The towing lift of a recovery trailer tilts between two girders on this part. Distances are from its middle, the same to both sides. A fixed 80 mm pin reaches in from each girder, whose inner face is at 690, and turns in a bronze bush 90 mm long and 90 mm outside, with a 3 mm flange that faces the girder. The lift's side plates are welded on at 475 to 500. Four lever plates, at 500 to 525 and 591 to 616, bring in 392 kNm from the tilt cylinders at their working pressure, a quarter each, and a sixth more before the relief valves open. Each pin carries about 358 kN at the working pressure. It swings from −8° to +22°, half a metre above a wet road, and each bush must be greased, 45 mm in from its flange's face. One per trailer makes four a year.

Each outer lever sends its 98 kNm inward through the tube, so twist sizes it. With 160 mm outside and an 88 mm bore the polar modulus is 731,000 mm³, and the shear stress 134 MPa, or 156 MPa as the relief valves open. S355 tube with a 36 mm wall takes that, with something left for the bending beside the pins. The inner levers must be welded to the lift's side plates as well as to the tube, or the tube would see twice that twist between them.

I run one tube right across instead of two stubs. Both bush seats are then bored and honed in a single piece, after all the plates are welded on, and stay in line.

Over the bushes' flanges it measures 1372 mm, which leaves 4 mm to each girder. The seats are 90 mm across; behind them the bore steps down to 88. Each bush bears 358,000/(80 × 90) = 50 MPa, slow enough for greased bronze. A tapped hole for a nipple, 641 mm from the middle on each side, brings grease into each bush.

The model, in build123d:

```python
"""Tilt tube, along Z. Z = 0 is the outer face of one bush's flange, and the tube's middle is at Z = 686."""

import math
from build123d import *

PIVOT_PIN = 80
MAIN_PIN = 100
KNEE_PIN = 120
BUSH_WALL = 5
BUSH_FLANGE = 3
FLANGED_BUSHES = {PIVOT_PIN: (90, 45), MAIN_PIN: (100, 65), KNEE_PIN: (110, 55)}  # length, and the grease groove's distance from the flange's face
TILT_TUBE = 160
TILT_TUBE_X = 686
NIPPLE = 10
NIPPLE_PITCH = 1
NIPPLE_TAP = 12
UP, DOWN, RIGHT, LEFT, FORE, AFT = (Vector(v) for v in ((0, 0, 1), (0, 0, -1), (1, 0, 0), (-1, 0, 0), (0, 1, 0), (0, -1, 0)))


def tan(degrees):
    return math.tan(math.radians(degrees))


def rounded(shape, radii):
    """A sketch with its corners (x, y, r) rounded."""
    with BuildSketch() as sketch:
        add(shape)
        for x, y, radius in radii:
            fillet(sketch.vertices().sort_by_distance((x, y, 0))[0], radius)
    return sketch.sketch


def outline(points):
    """A closed sketch through (x, y) corners; (x, y, r) rounds that corner."""
    with BuildSketch() as sketch:
        Polygon(*[p[:2] for p in points], align=None)
    return rounded(sketch.sketch, [p for p in points if len(p) > 2])


def drilled(solid, holes):
    """Holes (place, d, depth), each going down the -Z of its place."""
    with BuildPart() as part:
        add(solid)
        for size in dict.fromkeys(hole[1:] for hole in holes):
            with Locations(*[hole[0] for hole in holes if hole[1:] == size]):
                Cylinder(size[0] / 2, size[1], align=(Align.CENTER, Align.CENTER, Align.MAX), mode=Mode.SUBTRACT)
    return part.part


def facing(point, normal):
    return Location(Plane(point, z_dir=normal))


def turned(profile):
    """A round piece about Z from its (r, z) section."""
    with BuildPart() as part:
        with BuildSketch(Plane.XZ):
            add(outline(profile))
        revolve(axis=Axis.Z)
    return part.part


def greased(solid, places, depth):
    """Threads for grease nipples, whose core holes lead on to a bearing."""
    return drilled(solid, [(place, *size) for size in ((NIPPLE, NIPPLE_TAP), (NIPPLE - NIPPLE_PITCH, depth)) for place in places])


def bushed_tube(d, pin_d, length, seat, nipples=(0,)):
    """A tube with a seat for a flanged bush in each end; length is taken over the flanges. Grease goes in on +X, so far from the middle."""
    r = pin_d / 2 + BUSH_WALL
    end = [(d / 2, BUSH_FLANGE), (r + 1, BUSH_FLANGE), (r, BUSH_FLANGE + 1), (r, seat + 5), (r - 1, seat + 5 + tan(20))]
    return greased(turned(end + [(x, length - z) for x, z in reversed(end)]), [facing((d / 2, 0, length / 2 + z), RIGHT) for z in nipples], d / 2)


def over_grooves(pin_d, half):
    """Where a tube's two nipples stand, from its middle."""
    return [s * (half - FLANGED_BUSHES[pin_d][1]) for s in (1, -1)]


d = TILT_TUBE
pin_d = PIVOT_PIN
half = TILT_TUBE_X

result = bushed_tube(d, pin_d, 2 * half, FLANGED_BUSHES[pin_d][0], over_grooves(pin_d, half))
```
